- Job: close the wrist of a robot hand between its metal flange and its palm covers, and hold the supply socket.
- Datum: arm face z = 0, wrist axis x = y = 0, back of the hand +y.
- Below: a flange 49.3 mm across with its shoulder at z = 8. Above that a spigot, 47.6 mm across, runs to z = 12, with a flat at y = 21.5 that sets the angle.
- Above: the palm covers' rim at z = 43, an oval from x −24 to +24.6 and y −21 to +19.5, with a 1.5 mm wall. From y = 0 the rim rises by 0.7° to the front and the back, up to 0.26 mm. The joint must not show a gap.
- Socket: M12 body, axis along y at z = 26, outer seat at y = 23.8, flange 15 mm across, 14 mm hexagon nut inside.
- A frame and board up to 36 mm wide pass through.
- Load: plug tightening and cable tugs only; the frame carries the hand.
- Indoors, dry, to 40 °C; visible surface.
- 1,000 a year.

This is a visible shell with almost no load, and it has to blend a circle into an oval. I mould it in PC-ABS, with walls of about 2 mm. They thin to 1.2 mm at the lower rim and thicken to about 2.9 mm just under the upper one; the lip above it is about 1.2 mm thick.

The outside is fullest at z = 14, 52 mm across, and falls away both ways, so the mould can part there. The inside narrows upward, so the core draws out from below. At the top a lip rises to z = 44.8, 1.5 to 1.8 mm above the rim, inside the palm covers, and closes the view through the joint. A flat rim on the neck would leave a groove up to 0.26 mm wide at the front and the back, with the lip behind it. That is a gap that shows, and the brief forbids it. So the neck's rim rises from y = 0 to the front and the back by the same 0.7° as the covers' rim.

The socket needs flat seats on a round wall. Outside I sink a round seat, 15.6 mm across at its floor, which takes the 15 mm flange. Inside, the wall is flat behind it, which leaves a panel about 2.3 mm thick for the nut to clamp. If the same flat ran down to the flange's flat to set the neck's angle, it would leave the wall below the socket up to 4.3 mm thick, twice the rest, and that would sink on the visible back. So below the socket's axis the flat ends on a circle 20 mm across round that axis, which leaves a step 2.2 mm thick round the outer seat. Beyond it the bore is round again and the wall about 2.1 mm thick. Two ribs at x = ±8, level with the flat, run on down to the flange's flat and set the angle. They are 1.2 mm thick at the top and 0.9 mm at the bottom, so that the core draws. Above the axis the flat keeps its full width, as a round bore there would lock the core in. The socket hole lies across the mould's opening, so a slide forms it; hole and seat both widen outward to let the slide go.

The model, in FreeCAD:

```python
"""Wrist neck."""

import math

import FreeCAD as App
import Part
from FreeCAD import Vector

DRAFT = 0.7
NECK_TOP = 43
LIP_H = 1.8
NECK_ROWS = (
    (8, -25.2, 25.2, -25.2, 25.2, 2, 2),
    (14, -26, 26, -26, 26, 2, 2),
    (24, -25.7, 25.4, -25.4, 25.4, 2, 2),
    (34, -24.2, 23.6, -24.6, 24.9, 2, 2),
    (NECK_TOP + 0.3, -19.5, 21, -24, 24.6, 2.2, 2.2),  # runs on a little, for the rim to be cut from
)
NECK_ROOM_ROWS = (
    (-8, -24.3, 24.3, -24.3, 24.3, 2, 2),
    (12, -23.9, 23.9, -23.9, 23.9, 2, 2),
    (24, -23.6, 23.4, -23.4, 23.4, 2, 2),
    (34, -22.2, 21.6, -22.6, 22.9, 2, 2),
    (42, -17, 18.5, -21.2, 21.7, 2.1, 2.1),
    (47, -15.4, 18, -20.8, 21.3, 2.1, 2.1),
)
LIP_ROWS = (
    (41, -18.5, 19.5, -22.3, 22.8, 2.2, 2.2),
    (NECK_TOP + LIP_H, -17.2, 19.35, -22.2, 22.7, 2.2, 2.2),
)
SOCKET_Z = 26
SOCKET_D = 12
PANEL_OUT = 23.8
PANEL_IN = 21.4
PANEL_D = 20  # the flat behind the socket ends on this circle below
RIB_X = 8


def oval(angle, z, back, front, left, right, n_back, n_front):
    """A point on an oval across Z; where it is fuller than an ellipse, its flanks lean in a little, as the palm covers' do."""
    c, s = math.cos(math.radians(angle)), math.sin(math.radians(angle))
    n, depth = (n_front, front) if c > 0 else (n_back, -back)
    r = (1 + 0.026 / n**2) / (abs(c) ** n + abs(s) ** n) ** (1 / n)
    lean = 0.04 * (1 - 2 / n)
    return Vector(
        (left + right) / 2 + (right - left) / 2 * r * s * (1 - lean * abs(c)),
        -depth * r * c * (1 - lean * abs(s)),
        z,
    )


def section(*row):
    count = 32
    poles = [oval((k + 2.5) * 360 / count, *row) for k in range(count)]
    curve = Part.BSplineCurve()
    curve.buildFromPolesMultsKnots(poles, [1] * (count + 1), [float(k) for k in range(count + 1)], True, 3)
    return Part.Wire([curve.toShape()])


def even(rows, count):
    """Rows at even steps, on curves that pass through the given ones without overshoot."""
    steps = [
        math.hypot(b[0] - a[0], 2 * max(abs(v - u) for u, v in zip(a[1:5], b[1:5])))
        for a, b in zip(rows, rows[1:])
    ]
    rates = [[(v - u) / h for u, v in zip(a, b)] for a, b, h in zip(rows, rows[1:], steps)]
    slopes = [
        rates[0],
        *([2 * p * q / (p + q) if p * q > 0 else 0 for p, q in zip(a, b)] for a, b in zip(rates, rates[1:])),
        rates[-1],
    ]
    out = []
    for i in range(count):
        s, k = i * sum(steps) / (count - 1), 0
        while k < len(steps) - 1 and s > steps[k]:
            s, k = s - steps[k], k + 1
        t, h = s / steps[k], steps[k]
        out.append([
            (1 + 2 * t) * (1 - t) ** 2 * a + t * (1 - t) ** 2 * h * p
            + t * t * (3 - 2 * t) * b + t * t * (t - 1) * h * q
            for a, b, p, q in zip(rows[k], rows[k + 1], slopes[k], slopes[k + 1])
        ])
    return out


def upright_skin(rows):
    """A skin through rows of height, back, front, left, right and fullness, widest at y = 0.

    The rows count the back as minus; the skin has it at +y.
    """
    sections = [section(*r) for r in even(rows, 2 * len(rows) + 2)]
    return Part.makeLoft(sections, True, False, False, 8)


def prism(points, depth):
    """A closed outline, extruded along depth."""
    return Part.Face(Part.makePolygon(points + points[:1])).extrude(depth)


def neck_blank():
    # the rim rises to the front and the back, as the palm covers' does
    rise = NECK_TOP + 30 * math.tan(math.radians(DRAFT))
    outline = [(0, NECK_TOP), (30, rise), (30, 50), (-30, 50), (-30, rise)]
    above = prism([Vector(-50, y, z) for y, z in outline], Vector(100, 0, 0))
    return upright_skin(NECK_ROWS).cut(above).fuse(upright_skin(LIP_ROWS))


def neck_room():
    flat = Part.makeBox(40, 10, 45, Vector(-20, 0, 0))
    disc = Part.makeCylinder(PANEL_D / 2, 10, Vector(0, 0, 0), Vector(0, 1, 0))
    # ribs that set the angle, thinner downward for draft
    outline = [(-0.2, -36), (0.2, -36), (0.7, 0), (-0.7, 0)]
    ribs = [
        prism([Vector(rib_x + x, 0, z) for x, z in outline], Vector(0, 10, 0))
        for rib_x in (-RIB_X, RIB_X)
    ]
    panel = flat.multiFuse([disc] + ribs).removeSplitter()
    panel.Placement = App.Placement(
        Vector(0, PANEL_IN + 0.1, SOCKET_Z), App.Rotation(Vector(1, 0, 0), DRAFT)
    )
    return upright_skin(NECK_ROOM_ROWS).cut(panel)


def socket_seat():
    """Spot face and hole for the GX12 socket."""
    center = Vector(0, PANEL_OUT, SOCKET_Z)
    spot_face = Part.makeCone(7.8, 8.6, 22, center, Vector(0, 1, 0))
    hole = Part.makeCone(SOCKET_D / 2 + 0.15, SOCKET_D / 2 + 0.05, 5, center, Vector(0, -1, 0))
    return spot_face.fuse(hole)


result = neck_blank().cut(neck_room()).cut(socket_seat())
Part.show(result)
```
